Each fork of our pallet truck is a channel of 5 mm sheet, and a 25 mm pin through its two flanges carries the roller arm. The sheet alone is too thin for that pin. Design the reinforcement, one inside each flange: four per truck, 600 a year.

Datum is the pin's axis, y toward the fork tip, z up. Each end of the pin brings 15 kN, mostly along y. The arm's face is 17 mm inboard of the flange's inner face. The pin stops 3 mm short of the flange's outer face, to leave room for a grease nipple, and its end has a 1 mm chamfer. The flange reaches 20 mm below the axis there, and the floor is 33 below it when the forks are down. The channel's top sheet is 50 above.

A grease gun passes through a 10 mm hole in the flange at (25, 24). The pin has an M5 cross thread underneath, 8 mm inboard of the flange, by which it must be kept from turning or sliding.

The arm leaves 17 mm, so the block is 16 thick and clears it by 1. The pin reaches only 2 mm into the flange, and 1 mm of that is chamfer, so the flange hardly helps. The block alone bears on 15 x 25 mm between its bore's chamfers, 40 MPa at 15 kN, which is little for S355.

S355 laser-cut plate suits it, welded to the flange. The bore is reamed through blocks and flanges together afterwards, so they line up whatever the weld pulls. The block is about 105 long, mostly along the force, which gives the weld its length.

Its underside is level with the flange, 20 below the axis, so 13 mm remain to the floor. A countersunk M5 screw goes up from there through the block into the pin, and its head lies below the surface, where the floor can't catch it.

The top is 24 above the axis toward the body and slopes down toward the fork tip. The slope passes about 4 mm clear of the grease gun's hole.

The part in build123d (millimetres):

```python
"""Pivot block."""

from build123d import *

MAIN_PIN_D = 25
PIN_SCREW = 5
LOBE_R = 20
BLOCK_T = 16
BORE_LEAD = 0.5
COUNTERSINK = {5: 12, 6: 14}  # for ISO 10642 heads, which lie a little under the face


def outline(*corners):
    """A face inside corners (x, y) or (x, y, radius)."""
    with BuildSketch() as sketch:
        Polygon(*[corner[:2] for corner in corners], align=None)
        for x, y, radius in (corner for corner in corners if len(corner) == 3):
            fillet(sketch.vertices().sort_by_distance((x, y))[0], radius)
    return sketch.sketch


def holes(d, *points):
    """Round holes in the sketch in hand."""
    with Locations(*points):
        Circle(d / 2, mode=Mode.SUBTRACT)


def sunk_hole(d, mouth, way, depth):
    """A clearance hole for a countersunk screw."""
    with Locations(Plane(mouth, z_dir=-Vector(way))):
        CounterSinkHole(0.55 * d, COUNTERSINK[d] / 2, depth, 90)


def lead_in(builder, *diameters):
    """Chamfers both mouths of the bores with these diameters."""
    mouths = builder.edges().filter_by(GeomType.CIRCLE).filter_by(lambda edge: edge.is_closed and round(2 * edge.radius, 2) in diameters)
    chamfer(mouths, BORE_LEAD)


with BuildPart() as block:
    with BuildSketch(Plane.YZ):
        add(outline((-45, -LOBE_R, 3), (45, -LOBE_R, 3), (55, 0, 8), (5, 24, 8), (-55, 24, 8)))  # it falls away under the grease gun's way
        holes(MAIN_PIN_D, (0, 0))
    extrude(amount=BLOCK_T / 2, both=True)
    lead_in(block, MAIN_PIN_D)
    sunk_hole(PIN_SCREW, (0, 0, -LOBE_R), (0, 0, 1), LOBE_R)

result = block.part
```
